- The part of a tube mixer that orbits: it joins crank, anti-rotation posts and tube hub. Its own mass has to be balanced, so it should be light.
- Datum: its top face and the crank journal's axis, z up.
- Two 6804 bearings (20 x 32 x 7), at -24 to -17 and -7 to 0. The load circles their outer rings, which must not creep, even warm.
- Three rubber posts, 15 across with M4 threads, meet it from below at z = -8, at radius 35 (0°, 120°, 240°).
- A hub lies flat on the top face. It is centred by a ring of bore 88.6 and held by six M4 screws at radius 38.5 (30°, 90° and so on).
- Fixed motor tower below, its top at -33.
- Load: 99 N sideways at +26.5, circling at 2,000 rpm, which with the head's own mass puts about 320 N on the upper bearing.
- 2,000 a year.

Each gram here must be matched by the counterweight, so the plate is aluminium 6061-T6 and weighs about 0.14 kg; in steel it would weigh 0.4 kg. It is turned from bar, then drilled and tapped.

The disc is 88 mm across and 8 mm thick, with room for posts and hub screws between bearing and rim. A boss 42 mm across extends the bore to 24 mm. That sets the bearings' centres 17 mm apart, to take the tilting moment of the tubes.

Both bearings share one through bore, cut in one pass, so they are in line. It is 31.975 ± 0.008 mm, a press fit for the 32 mm rings. Retaining compound keeps them from creeping if the fit eases as the aluminium warms. Two grooves, 33.7 mm across, hold circlips between the bearings. Each ring is pressed in from its own end until it meets its circlip, with a 0.5 mm chamfer to start it.

The post screws are countersunk, so the hub lies flat over them.

The model, in CadQuery:

```python
"""Moving plate. Two bearings, each pressed in against a circlip, bear the tubes' weight and tilting moment.

Heights here count from the bench under the mixer: the top face, the brief's z = 0, lies at WEB_Z = 108.
"""

import math
import cadquery as cq


def polar(r, *angles):
    return [(r * math.cos(math.radians(a)), r * math.sin(math.radians(a))) for a in angles]


TOWER_Z = 75
POSTS = polar(35, 0, 120, 240)
POST_H = 25
POST_SINK_D = 9.4
MOVING_PLATE_D, PLATE_T, BEARING_BOSS_D, BEARING_BOSS_L, LEAD_IN = 88, 8, 42, 24, 0.5
PLATE_Z = TOWER_Z + POST_H
WEB_Z = PLATE_Z + PLATE_T
MAIN_Z = WEB_Z - BEARING_BOSS_L
MAIN_BEARING = (20, 32, 7)
MAIN_BORE_GROOVE = (33.7, 1.3)
SEAT_D = MAIN_BEARING[1] - 0.025
BORE_GROOVES = [MAIN_Z + MAIN_BEARING[2], WEB_Z - MAIN_BEARING[2] - MAIN_BORE_GROOVE[1]]
HUB_SCREWS = polar(38.5, *range(30, 360, 60))

boss = cq.Workplane("XY", origin=(0, 0, MAIN_Z)).circle(BEARING_BOSS_D / 2).extrude(BEARING_BOSS_L)
plate = (
    cq.Workplane("XY", origin=(0, 0, PLATE_Z))
    .circle(MOVING_PLATE_D / 2)
    .extrude(PLATE_T)
    .union(boss)
    .faces(">Z")
    .workplane()
    .hole(SEAT_D)
    .faces("<Z or >Z")
    .edges()
    .chamfer(LEAD_IN)
)
for z in BORE_GROOVES:
    groove = cq.Workplane("XY", origin=(0, 0, z)).circle(MAIN_BORE_GROOVE[0] / 2).extrude(MAIN_BORE_GROOVE[1])
    plate = plate.cut(groove)

plate = plate.faces(">Z").workplane(origin=(0, 0, WEB_Z)).pushPoints(HUB_SCREWS).hole(4)
plate = (
    plate.faces(">Z")
    .workplane(origin=(0, 0, WEB_Z))
    .pushPoints(POSTS)
    .cskHole(4.5, POST_SINK_D, 90)
)

result = plate
```
